The suction fan of an indoor cleaning robot whines at 50,000 rpm inside a plastic hood, and the space between them should soak up that noise. Heights are from the hood's foot. Its inside is 105 mm across there and narrows to 100 mm at the ceiling, 140 mm up. The fan is 72 mm across and stands from 10 to 130 mm; its upper rubber mount is 84 mm across and fills the top 22 mm. The fan's 6 mm lead crosses the space at 28 mm and must stay free. No air flows through this space. 2,000 a year.

Sound from the fan's casing would bounce between two hard walls, so one of them is covered with foam. As no air passes, the foam needs no skin or mesh. It must be open-cell, since closed cells soak up little sound, and flame-retardant (UL 94 HF-1), since it lies 6 mm from a 300 W fan in a robot that runs unattended.

A plain foam tube does the job without a mould. It is 100 mm across outside, so it fits at the narrow top of the hood and has up to 2 mm of play lower down, where glue holds it. The wall is 8 mm. That brings the bore to 84 mm, just the size of the upper mount, and leaves 6 mm of air round the fan. A thicker wall would foul the mount.

The tube is 107 mm long. It reaches from the ceiling down to 33 mm above the foot and so ends 2 mm above the fan's lead. This saves a notch, and it can go in at any angle. Two square cuts are all the work.

CAD program (CadQuery, mm):

```python
"""Muffler lining: the foam tube inside the fan's hood.

It is drawn from its own lower end, which lies 33 above the hood's foot.
The heights below count from the floor, with the hood's foot at 289.
"""

import cadquery as cq

WALL = 3
LINER_TOP = 289
FAN_Z = LINER_TOP + 10
MUFFLER_TOP = 432
FAN_LEAD_Z = FAN_Z + 18

LINING_Z = FAN_LEAD_Z + 5
LINING = (100, 8, MUFFLER_TOP - WALL - LINING_Z)  # across, wall, length

lining = (
    cq.Workplane("XY")
    .circle(LINING[0] / 2)
    .circle(LINING[0] / 2 - LINING[1])
    .extrude(LINING[2])
)

result = lining
```
